Rain and wash spray must not get under the removable nose cover of a drone, where the electronics sit. The cover is screwed down on a flat deck plate, and a ledge inside it stops 4.5 mm above the plate. It runs all the way round but for 34 mm on the left, where a foam block round two leads rests at the same height. Fill that gap.

Datum: aircraft centre, x forward. The ledge follows the deck's edge: straight across at x = 258, along y = ±170 to x = 338, then sloping in to y = ±91 at x = 457, and straight across there. It reaches 5 mm in from this line. M5 bolt heads, 8.5 mm across, stand on the deck with their centres 11.3 mm in from the sloping edges. The cover's four screw bosses, 11 mm across, come down onto the deck; the front two are centred at x = 445, y = ±62.

The cover comes off for service many times, and four M4 screws are all that pulls it down. It is a thin plastic shell. 40 a year.

Four small screws and a thin shell can't squeeze solid rubber evenly, so I choose closed-cell foam. It gives under a light load, soaks up no water and recovers when the cover comes off.

The sheet is 6 mm thick. Closing to 4.5 mm squeezes it by a quarter, enough to follow small waves in the cover's ledge.

The band is 7 mm wide. That is wider than the 5 mm ledge, so the ledge still lands on foam if the cover sits slightly off. It is also as wide as the bolts allow: 11.3 - 4.25 leaves 7 mm beside the nearest heads.

The two front bosses have less room: 457 - 445 - 5.5 leaves 6.5 mm, so each would come down on 0.5 mm of a plain ring's inner edge. The inner edge therefore has a notch 1 mm deep and 12 mm long at y = 62 and y = -62, which clears the boss by 0.5 mm; the 6 mm left there is still wider than the ledge.

I cut it as one closed ring, 199 × 340 mm, so there is no butt joint to open and leak. The corners are rounded with the deck's edge. It is bonded to the deck, so it stays in place when the cover is lifted.

CAD program (CadQuery, mm):

```python
"""Nose cover seal."""

import cadquery as cq

FRONT_DECK = [(256, 140, 3), (218, 140, 4), (218, 170, 4), (338, 170, 10), (457, 91, 10)]  # half outline: x, y, radius
NOSE_COVER = [(260, 176, 586, 80, 624, 632), (341, 176, 578, 76, 622, 632), (420, 124, 580, 60, 612, 621), (472, 89, 574, 50, 586, 590)]
SEAL_W = 7
SEAL_T = 6
BOSS_Y = 62  # the cover's front bosses
BOSS_NOTCH = (1, 12)  # depth, length


def whole(half):
    """A plan outline from its left half."""
    return half + [(x, -y) for x, y in half[::-1]]


rear_x = NOSE_COVER[0][0] - 2
(side_x, side_y, corner_r), (front_x, front_y, _) = FRONT_DECK[3:]

# The deck's edge under the cover
seal = (
    cq.Workplane("XY")
    .polyline(whole([(rear_x, side_y), (side_x, side_y), (front_x, front_y)]))
    .close()
    .extrude(SEAL_T)
    .edges("|Z and <X")
    .fillet(8)
    .edges("|Z")
    .filter(lambda e: e.Center().x > side_x - 1)
    .fillet(corner_r)
)
seal = seal.faces(">Z").wires().toPending().offset2D(-SEAL_W).cutBlind(-SEAL_T)

# the front bosses pass the inner edge here
notches = (
    cq.Workplane("XY")
    .pushPoints([(front_x - SEAL_W, side * BOSS_Y) for side in (-1, 1)])
    .box(2 * BOSS_NOTCH[0], BOSS_NOTCH[1], SEAL_T, centered=(True, True, False))
)

result = seal.cut(notches)
```
